A V-shaped display rack hangs between upright legs, and this rail carries the V's foot up to one of them. From the foot, where its centreline crosses a vertical plane and meets the opposite rail, it rises at 25 degrees to the leg's vertical face 280 mm away; 8 mm joining plates lie against one of its sides, with holes for M5 screws on the centreline at 45 and 85 mm from the foot and at 18 and 42 mm from the upper end, and a deck lies 48 mm below the foot's centre. Each rail takes about 50 N at the foot, works indoors in view of visitors, and two are needed a year.

The plates need four M5 threads along one line, so a slotted profile does the work: slot nuts slide to the holes, and the rail itself needs no drilling. I use 40 x 40 profile in 6063-T6.

The rail meets a vertical plane at both ends, so both saw cuts are parallel and lean 25 degrees from square. Along the centreline it measures 280 / cos 25° = 308.9 mm. The slanted ends lie flat against the leg and the opposite rail, with no wedge-shaped gap. At the foot the section reaches 20 / cos 25° = 22 mm below its centre, which leaves 26 mm over the deck.

Load doesn't size it. Even as a cantilever it sees 50 x 280 = 14,000 N mm, and the section's outer lips alone give about 3,700 mm³, so under 4 MPa. One saw setting makes both cuts.

CAD program (OpenSCAD, mm):

```openscad
// Slope rail. It lies along z about the middle of its length: the foot is at the -z end, and +y is the upper side.

$fn = 96;

TAP_DRILL = 6.8;  // M8
GRID = 40;  // profile 40, slot 8
SLOT_W = 8.2;
LIP = 4.3;
SLOT_DEPTH = 12.25;
RACK_RUN = 280;
RACK_SLOPE = 25;
SLOPE_L = RACK_RUN / cos(RACK_SLOPE);

length = SLOPE_L;
mitre = RACK_SLOPE;
h = GRID / 2;
eps = 0.01;

// One slot of the profile, in the face that looks along +x.
module slot_side() {
    points = [
        [h + eps, -SLOT_W / 2],
        [h - LIP, -SLOT_W / 2],
        [h - LIP, -10.2],
        [12.2, -10.2],
        [h - SLOT_DEPTH, -5.75]
    ];
    polygon(concat(points, [for (i = [4:-1:0]) [points[i][0], -points[i][1]]]));
}

module corner_of() {
    polygon([[h, h - 2.5], [h - 0.7, h - 0.7], [h - 2.5, h]]);
}

// Outline and hollows of the 40 x 40 profile.
module profile_section() {
    difference() {
        hull()
            for (angle = [0:90:270])
                rotate(angle) corner_of();

        for (angle = [0:90:270])
            rotate(angle) slot_side();

        // core
        circle(d = TAP_DRILL, $fn = 12);

        // corners
        for (x = [-1, 1], y = [-1, 1])
            translate([x * 30.2 / 2, y * 30.2 / 2])
                square(2 * 2.7, center = true);
    }
}

intersection() {
    linear_extrude(height = length + 2 * GRID, center = true)
        profile_section();

    // Both ends are mitred, parallel to each other and RACK_RUN apart.
    rotate([mitre, 0, 0])
        cube([2 * GRID, length, RACK_RUN], center = true);
}
```
